Between a strain wave reducer and the hub of a robot's forearm we need a piece that centres the reducer's output and holds a bearing ring. Zero is the output's front face, forward is positive.

- Output: 61.98 mm across, eight M4 threads on a 46 mm circle. It has no bearing of its own.
- Reducer's fixed case: 74 mm across, ends at −4.
- Input shaft: 26 mm across, spins at 5,000 rpm, ends at +1.
- Bearing: bore 70 mm, starts at +3. Its inner ring is 84 mm outside and must be clamped against a shoulder on the hub.
- Hub: its rear face lies inside that ring, at +5.

Peak torque is 56 N m. The joint runs in grease, and slip or run-out would spoil the arm's accuracy. Yearly need: 400.

Torque passes by friction between clamped faces, so the piece must lie solid between output and hub while it only just nips the bearing ring. I turn it from 42CrMo4 and grind the fits.

A 62 mm recess, 3 mm deep, centres the output. Its rim ends at −3, 1 mm short of the fixed case. The rim is 80 mm outside, so it presses on the inner ring alone. In front, a spigot of 69.995 mm enters the ring by 2 mm and meets the hub. Its face is ground to the measured ring, for a nip of 0.01 mm.

The 30 mm bore clears the spinning shaft by 2 mm all round. Eight 4.5 mm holes let the M4 screws clamp all three pieces. At 6 kN each and a friction of 0.12 they hold 5.8 kN, against 56 / 0.023 = 2.4 kN.

The part in FreeCAD (millimetres):

```python
"""Hub spacer. Its recess centres the reducer's output, which lies on z = 0; its rim holds the bearing's inner ring against the hub's shoulder."""

import math
import FreeCAD as App
import Part
from FreeCAD import Vector


def polar(r, angle):
    return r * math.cos(math.radians(angle)), r * math.sin(math.radians(angle))


def ring(d, count):
    return [polar(d / 2, 360 * k / count) for k in range(count)]


CLEARANCE = {3: 3.4, 4: 4.5, 5: 5.5, 6: 6.6, 8: 9, 10: 11, 12: 13.5}

LEAD_IN = 0.5
SLIDE = 0.005  # off the journal of a bearing that is pushed on and clamped (h5)
SPIGOT = 2  # the spacer enters the bearing's inner ring so far and lies solid on the hub's rear face; the spigot's face is ground to nip the measured ring by 0.01
PILOT_DEEP = 3  # of the recess that centres the reducer's output
R4_OUTPUT = 62
HUB_BEARING = (70, 100, 13)
HUB_SPACER = (30, 80, 3)
HUB_SCREWS = (4, ring(46, 8))  # thread, spots

inner, outer, thick = HUB_SPACER
end = thick + SPIGOT

# Half the section, with every outer corner chamfered
rim = outer / 2
spigot = (HUB_BEARING[0] - SLIDE) / 2
hole = inner / 2
recess = R4_OUTPUT / 2
c = LEAD_IN
points = [
    (rim - c, -PILOT_DEEP),
    (rim, -PILOT_DEEP + c),
    (rim, thick - c),
    (rim - c, thick),
    (spigot, thick),
    (spigot, end - c),
    (spigot - c, end),
    (hole + c, end),
    (hole, end - c),
    (hole, c),
    (hole + c, 0),
    (recess, 0),
    (recess, -PILOT_DEEP + c),
    (recess + c, -PILOT_DEEP),
]
section = Part.Face(Part.makePolygon([Vector(r, 0, z) for r, z in points + points[:1]]))
spacer = section.revolve(Vector(0, 0, 0), Vector(0, 0, 1), 360)

# Clearance holes, through to the recess
d, spots = HUB_SCREWS
for x, y in spots:
    spacer = spacer.cut(Part.makeCylinder(CLEARANCE[d] / 2, end + 2, Vector(x, y, -1)))

result = spacer
Part.show(result)
```
